- A lever holds a lift's empty carriage down on the road. Two of these plates, one on each side, carry its pivot and its locking pin.
- The lever is 6 mm thick and needs 1 mm free on each side. It stands upright when idle and swings forward a quarter turn to hold.
- Its pivot is a 10 mm shoulder screw. An 8 mm pin passes through the lever's tail 32 mm from the pivot: below it when upright, behind it when forward. The pin grips 15 mm over everything.
- The plates join a flat upright face, 25 mm ahead of the pivot. To let the lever swing forward, this face ends 13 mm below the pivot, both between the plates and at one of them; at the other plate it goes on past the plate's top.
- The carriage pushes up on the lever 59 mm ahead of the pivot, with 2 kN in normal use and 6 kN if someone cranks too hard.
- 2,000 a year, indoors.

With the lever forward, the load works against the pin: 6 × 59 / 32 = 11 kN there, and 17 kN on the pivot. Each plate takes half.

The pin's 15 mm grip, less 8 mm for lever and gaps, leaves 3.5 mm for each plate, so I use 3 mm S355. At 6 kN the pivot bears with 8,500 / (10 × 3) = 284 MPa, below yield but with little to spare; at 2 kN it is about 95 MPa.

Two 8.1 mm holes, below and behind the pivot, lock the lever in its two positions. A 44 mm radius round the pivot joins them and leaves 8 mm of metal outside each. Above the pivot the plate goes on for 16 mm, as the pivot pulls upward. The front edge is straight and 60 mm high. One plate is welded over all of it, the other only over its lowest 31 mm, where it meets the face. At 6 kN that plate passes on 3 kN, which acts 59 - 25 = 34 mm ahead of the weld: 3,000 × 34 / (3 × 31² / 6) = 212 MPa. That is below yield only if this weld goes through the full 3 mm. It is made from outside, as the lever turns between the plates.

Outlines are laser cut. The holes are drilled through both plates in line after welding, so pin and pivot pass freely, and are masked for powder coating.

CAD program (FreeCAD, mm):

```python
"""Latch quadrant. About the pivot; the pin goes in below it with the lever up, and behind it with the lever over the carriage."""

import FreeCAD as App
import Part
from FreeCAD import Vector

THICK = 6
SHEET = 3
LATCH_X = -65
LATCH_R = 32
QUADRANT_R = 44
QUADRANT_TOP = 16
LATCH_PLAY = 0.2
LATCH_PIVOT = 10
LATCH_PIN = 8
LATCH_ARM_X = -37


def side_holes(centres, d):
    """Cutters for holes along y, at (x, z)."""
    return [Part.makeCylinder(d / 2, 2 * SHEET, Vector(x, -SHEET, z), Vector(0, 1, 0)) for x, z in centres]


def corner_edges(shape, x, z):
    """Edges along y, at (x, z)."""
    return [e for e in shape.Edges if all(abs(v.X - x) < 1e-6 and abs(v.Z - z) < 1e-6 for v in e.Vertexes)]


quadrant = Part.makeBox(
    QUADRANT_R + LATCH_ARM_X - THICK / 2 - LATCH_X,
    SHEET,
    QUADRANT_R + QUADRANT_TOP,
    Vector(-QUADRANT_R, -SHEET / 2, -QUADRANT_R),
)
quadrant = quadrant.makeFillet(QUADRANT_R, corner_edges(quadrant, -QUADRANT_R, -QUADRANT_R))
quadrant = quadrant.makeFillet(10, corner_edges(quadrant, -QUADRANT_R, QUADRANT_TOP))
quadrant = quadrant.cut(
    side_holes([(0, 0)], LATCH_PIVOT + LATCH_PLAY / 2)
    + side_holes([(0, -LATCH_R), (-LATCH_R, 0)], LATCH_PIN + LATCH_PLAY / 2)
)

result = quadrant
Part.show(result)
```
